- Closes a seal where a 5 mm metal tube leaves a water vessel.
- Datum: the mouth of the gland, on the tube's axis.
- The gland is a male M14 x 1.5 boss, 13 mm long from its mouth to the vessel wall.
- An O-ring of 2 mm cord lies in a pocket in the mouth, 8.2 mm wide and 2.6 deep. The pocket squeezes it on the tube; the nut must only keep it in.
- Water at up to 0.48 bar pushes the ring outward with 1.6 N.
- A foam shell is slid over the nut afterwards, through a hole of 23 mm.
- Fresh or sea water may seep over it. Tightened once, with a spanner.
- 8,000 a year.

With 1.6 N on the ring, strength hardly matters; salt water and the spanner decide. Polypropylene does not corrode, and injection moulding with an unscrewing core gives the thread at once.

The hexagon is 19 mm across flats and 21.9 across corners, so the foam's 23 mm hole passes over it. The wall outside the thread is then 2.3 to 2.5 mm at the flats, and the end wall is 2.5 mm too, so the piece cools fairly evenly.

The thread is 9 mm deep, six turns. When the end wall meets the gland's mouth, 4 mm remain to the vessel, so the nut always stops on the mouth and covers the O-ring's pocket. Its hole is 5.3 mm: the tube passes freely, and a gap of 0.15 mm is far too small for a 2 mm cord.

The model, in FreeCAD:

```python
"""Gland nut."""

import math
import FreeCAD as App
import Part
from FreeCAD import Vector

DRAFT = 1
COIL_D = 5
GLAND_D = 14


def hexagon(flat_radius, z):
    r = flat_radius / math.cos(math.radians(30))
    angles = [math.radians(60 * i) for i in range(6)]
    points = [Vector(r * math.cos(a), r * math.sin(a), z) for a in angles]
    return Part.makePolygon(points + [points[0]])


top_radius = 9.5 - 11.5 * math.tan(math.radians(DRAFT))
nut = Part.makeLoft([hexagon(9.5, -9), hexagon(top_radius, 2.5)], True, True)
nut = nut.cut(Part.makeCylinder(GLAND_D / 2, 9, Vector(0, 0, -9)))
nut = nut.cut(Part.makeCylinder(COIL_D / 2 + 0.15, 10, Vector(0, 0, -5)))

result = nut
Part.show(result)
```
